A valve positioner's aluminium box has an open front, and this part covers it. Fitters open it to reach the wiring and the converter.

Datum: the middle of the box's front face, 107 mm wide and 83 mm high.
- The opening reaches from -27 to 35 mm across and from -10 to 35 mm in height. Air holes lie down to 30 mm below the middle.
- A converter inside stands 6 mm proud of the face, its screw heads 9 mm.
- Two lugs with 3 mm pins stand 46.5 mm to the right. The pins' axis is vertical, 5.3 mm off the face, and the lugs' outer faces are 29.5 mm above and below the middle.
- An M4 thread lies 33 mm to the left.
- Box screws with 8.5 mm heads, 44.5 mm to either side, stay reachable.
- A 1.5 mm foam seal, 80 × 79 mm, is to be squeezed to 1.0 mm.
- Spent air makes up to 0.1 bar inside. IP54.
- 1,000 a year.

A hollow cover with hinge arms and a screw boss is one injection moulding. I choose polycarbonate, with 2.5 mm walls and 1° of draft.

The outline is 79 × 78 mm: it covers opening and air holes, and ends just short of the box screws' heads. At 13 mm high it leaves 2.5 mm above the converter's screws.

Two arms reach outside the lugs, where the pins hold them. Their ends are rounded to 4.3 mm about the pin, so they turn 1 mm clear of the face. The mould's parting line steps up to the middle of the arms, and their 3.2 mm holes are drilled.

One M4 screw closes the lid. Its boss has a foot that passes through the foam and stops on the metal, which fixes the squeeze at 1.0 mm and spares the plastic. Air at 0.1 bar pushes with at most 80 × 79 × 0.01 = 63 N, which screw and hinge share.

CAD program (FreeCAD, mm):

```python
"""Lid, seen from the front: x to the right, y up, from the middle of the box's face.

z = 0 is the lid's underside, 1 mm off that face; HINGE_Z and HOUSING_T are measured from the box's back.
"""

from math import radians, tan
import FreeCAD as App
import Part
from FreeCAD import Vector

DRAFT = 1  # cast and moulded walls lean by this angle
LEAN = tan(radians(DRAFT))
WALL = 2.5
FOAM_GAP = 1
HOUSING_T = 36
LID_SCREW = (-33, 0)
HINGE_X = 46.5
HINGE_Z = 41.3
HINGE_LUG = (7, 8.5, 9)
HINGE_LUG_Y = 25.25
KNUCKLE_W = 4.5
KNUCKLE_Y = HINGE_LUG_Y + HINGE_LUG[1] / 2 + 0.3 + KNUCKLE_W / 2
LID, LID_H, LID_FRAME_H, LID_STEP = (79, 78, 5), 13, 2 * (HINGE_Z - HOUSING_T - FOAM_GAP), 2
KNUCKLE_HOLE_D = 3.2
LID_HOLE_D, LID_SPIGOT_D = 4.5, 6.6


def block(x, y, height, lean_x=LEAN, lean_y=LEAN):
    """A block from -x to x and -y to y, which narrows upwards."""
    top_x = x - height * lean_x
    top_y = y - height * lean_y
    wedge = Part.makeWedge(-x, 0, -y, -top_y, -top_x, x, height, y, top_y, top_x)
    return wedge.rotated(Vector(0, 0, 0), Vector(1, 0, 0), 90)


def tray(size, height, inset=0):
    """A drafted block on a rounded rectangle."""
    x = size[0] / 2 - inset
    y = size[1] / 2 - inset
    r = max(size[2] - inset, 1.5)
    corners = []
    for angle, sx, sy in [(0, 1, 1), (90, -1, 1), (180, -1, -1), (270, 1, -1)]:
        centre = Vector(sx * (x - r), sy * (y - r), 0)
        corner = Part.makeCone(r, r - height * LEAN, height, centre, Vector(0, 0, 1), 90)
        corners.append(corner.rotated(centre, Vector(0, 0, 1), angle))
    along_x = block(x, y - r, height, lean_y=0)
    along_y = block(x - r, y, height, lean_x=0)
    return along_x.multiFuse([along_y] + corners).removeSplitter()


def screw_cone(radius):
    """A drafted cone on the lid screw's axis, which widens upwards."""
    return Part.makeCone(radius, radius + LID_H * LEAN, LID_H, Vector(*LID_SCREW, 0))


def spigot(d, hole):
    """The foot of a screw boss, which reaches through the foam."""
    foot = Vector(0, 0, -FOAM_GAP)
    outside = Part.makeCone(d / 2 - FOAM_GAP * LEAN, d / 2, FOAM_GAP, foot)
    inside = Part.makeCone(hole / 2 + FOAM_GAP * LEAN, hole / 2, FOAM_GAP, foot)
    return outside.cut(inside)


def knuckle_blocks():
    """The lid's two hinge arms, before their ends are rounded."""
    arm = block((LID_FRAME_H + 5) / 2, KNUCKLE_W / 2, LID_FRAME_H)
    return Part.makeCompound([
        arm.translated(Vector(HINGE_X - 2, KNUCKLE_Y, 0)),
        arm.translated(Vector(HINGE_X - 2, -KNUCKLE_Y, 0)),
    ])


def lid_room():
    """The hollow of the lid, less its screw boss."""
    return (
        tray(LID, LID_FRAME_H - WALL, WALL)
        .fuse(tray(LID, LID_H - WALL, WALL + LID_STEP))
        .removeSplitter()
        .cut(screw_cone(4.4))
    )


def lid_moulding():
    y = -LID[1] / 2
    back_bottom = Vector(HINGE_X - 10, y, 0)
    back_top = Vector(HINGE_X - 10, y, LID_FRAME_H)
    end_bottom = Vector(HINGE_X, y, 0)
    end_top = Vector(HINGE_X, y, LID_FRAME_H)
    end_tip = Vector(HINGE_X + LID_FRAME_H / 2, y, LID_FRAME_H / 2)
    outline = Part.Wire([
        Part.LineSegment(back_bottom, end_bottom).toShape(),
        Part.Arc(end_bottom, end_tip, end_top).toShape(),
        Part.LineSegment(end_top, back_top).toShape(),
        Part.LineSegment(back_top, back_bottom).toShape(),
    ])
    knuckle_ends = Part.Face(outline).extrude(Vector(0, LID[1], 0))
    knuckles = [arm.common(knuckle_ends) for arm in knuckle_blocks().Solids]
    return (
        tray(LID, LID_FRAME_H)
        .multiFuse([tray(LID, LID_H, LID_STEP)] + knuckles)
        .removeSplitter()
        .cut(lid_room())
        .cut(screw_cone(LID_HOLE_D / 2))
        .fuse(spigot(LID_SPIGOT_D, LID_HOLE_D).translated(Vector(*LID_SCREW, 0)))
        .removeSplitter()
    )


# One pin line runs through both knuckles
hinge_pin = Part.makeCylinder(
    KNUCKLE_HOLE_D / 2, LID[1], Vector(HINGE_X, -LID[1] / 2, LID_FRAME_H / 2), Vector(0, 1, 0)
)

result = lid_moulding().cut(hinge_pin)
Part.show(result)
```
